This plate carries the lift motor of a wafer robot beside the frame. Take the lift screw's axis as datum, x across and y away from the bed, with z 0 on the outer face of the frame's end plate.

- End plate: ends at x -65; M5 threads at (-50, -92), (-27, -68) and (-27, -106).
- Motor: 54 mm diameter, 1.2 kg, nominally at (-106.5, -77.4), lying beside the end plate with its shaft pointing outwards. Pilot 25 x 2.5 mm; four M4 threads, 8 deep, on a 40 mm circle at 45 degrees.
- Belt: runs to the screw, its middle 21.5 mm outside the end plate. It pulls less than 100 N and needs at least 1.5 mm of adjustment each way.
- Keep clear: a 78 mm cup on the datum axis, and a 10 mm screw head at (-30, -124).

Dry air, 150 a year.

A flat plate does the job: it lies on the end plate and reaches out past its edge to the motor. I mill it from 6061, 126 x 75 x 10 mm, with the pilot bore and screw holes cut in one set-up.

Belt pull and motor weight together bend it with about 2.1 N m at the end plate's edge, or 1.7 MPa on the 75 x 10 mm section. So 10 mm is there for stiffness, and an M4 x 16 screw still gets 6 mm of thread in the motor.

To tighten the belt, the three M5 holes are slots with 5 mm of travel along x. The belt runs at 36 degrees to x, so 2.5 mm of slide changes the centre distance by 2.0 mm each way.

The lower edge stops at y -118, 1 mm short of the screw head, and the corner near the cup clears it by about 8 mm.

The model, in CadQuery:

```python
"""Motor plate. x and y are the brief's, but z 0 is the plate's outer side, where the screw heads bear; its side at z 10 lies on the end plate and takes the motor."""

import math
import cadquery as cq

CLEARANCE = {3: 3.4, 4: 4.5, 5: 5.5, 6: 6.6}  # ISO 273 medium
SLIP = 0.04
BELT_PITCH = 5


def polar(radius, angle):
    return radius * math.cos(math.radians(angle)), radius * math.sin(math.radians(angle))


def pitch_radius(teeth):
    return teeth * BELT_PITCH / (2 * math.pi)


def belt_centres(belt, big, small):
    """The distance between two pulleys that a belt of so many teeth gives."""
    centres, step = belt * BELT_PITCH / 3, pitch_radius(big) - pitch_radius(small)
    for _ in range(20):
        lean = math.asin(step / centres)
        centres = ((belt - (big + small) / 2) * BELT_PITCH / 2 - step * lean) / math.cos(lean)
    return round(centres, 1)


MOTOR_PLATE_SCREWS = [(-50, -92), (-27, -68), (-27, -106)]
MOTOR_TEETH, SCREW_TEETH, LIFT_BELT_TEETH, LIFT_MOTOR_ANGLE = 18, 36, 80, 216
LIFT_CENTRES = belt_centres(LIFT_BELT_TEETH, SCREW_TEETH, MOTOR_TEETH)
LIFT_MOTOR_AT = polar(LIFT_CENTRES, LIFT_MOTOR_ANGLE)
LIFT_MOTOR_PILOT = 25
MOTOR_PLATE_THICK, MOTOR_PLATE_X, MOTOR_PLATE_Y, MOTOR_PLATE_CORNER = 10, (-141, -15), (-118, -43), 5
TENSION_TRAVEL = 5  # length of the slots that tighten a belt

(x0, x1), (y0, y1) = MOTOR_PLATE_X, MOTOR_PLATE_Y
pilot = LIFT_MOTOR_PILOT + SLIP
lead = 0.5

plate = (
    cq.Workplane("XY", origin=(x0, y0, 0))
    .box(x1 - x0, y1 - y0, MOTOR_PLATE_THICK, centered=False)
    .edges("|Z")
    .chamfer(MOTOR_PLATE_CORNER)
    .faces(">Z")
    .workplane(origin=(0, 0, 0))
    .pushPoints(MOTOR_PLATE_SCREWS)
    .slot2D(TENSION_TRAVEL + CLEARANCE[5], CLEARANCE[5])
    .cutThruAll()
)

# motor pilot with its lead-in, and the motor screws
plate = (
    plate.faces(">Z")
    .workplane(origin=(*LIFT_MOTOR_AT, 0))
    .cskHole(pilot, pilot + 2 * lead, 90)
    .polarArray(40 / 2, 45, 360, 4)
    .hole(CLEARANCE[4])
)

result = plate
```
